A grinding wheel of 355 x 50 x 127 mm, 9.5 kg, runs at up to 34.9 m/s between two flat guard plates. The part wanted closes the space between them round the wheel, and must catch the pieces if the wheel bursts.

All radii are from the wheel's axis. Angles count upward from the horizontal that points away from the work. The plates are 114 mm apart. One comes off so that the wheel can be changed sideways; the part is welded to the other. Three 16 mm posts join them outside this part, centred at 208 mm radius, at -45, 35 and 115 degrees.

Work of up to 250 mm diameter meets the wheel at 180 degrees. With a wheel worn to 280 mm, its axis comes to 265 mm from the wheel's and must still have room.

Coolant flows at 20 l/min and must not collect inside. Yearly need: 120.

A bursting wheel releases 9.5 x 34.9² x (1 + (127/355)²) / 4 = 3.3 kJ. I use mild steel, which stretches before it tears: a 4 mm strip, laser cut and rolled to an arc. Whether 4 mm holds a burst is still to be tested.

The outer radius is 200 mm, where the strip touches the posts. Inside, 196 mm leaves 18.5 mm round a new wheel, which also comes out sideways. The strip is 114 mm wide, to fill the space between the plates.

It covers 220 degrees, from -70 over the top to 150. At 150 degrees its edge is 136 mm from the axis of the largest work with a worn wheel, 11 mm clear of its surface. At 155 degrees they would touch.

The lower end stops short of the lowest point at -90, so the strip slopes down all the way and coolant runs out.

The part in CadQuery (millimetres):

```python
"""Guard rim. z runs along the wheel's axis, x away from the work, y up. The plates' inner faces lie at z = -355 and -241."""

import cadquery as cq

BARREL_X = (-205, 110)
SLEEVE_FLANGE = (132, 12)
CAP_T = (20, 34)
GUARD_R, GUARD_T, GUARD_ARC, GUARD_BACK = 200, 4, (-70, 150), BARREL_X[0] - SLEEVE_FLANGE[1] - CAP_T[0]
GUARD_X = (-355, GUARD_BACK - GUARD_T)


result = (
    cq.Workplane("XZ")
    .moveTo(GUARD_R - GUARD_T, GUARD_X[0])
    .rect(GUARD_T, GUARD_X[1] - GUARD_X[0], centered=False)
    .revolve(GUARD_ARC[1] - GUARD_ARC[0], (0, 0, 0), (0, 1, 0))
    .rotate((0, 0, 0), (0, 0, 1), GUARD_ARC[0])
)
```
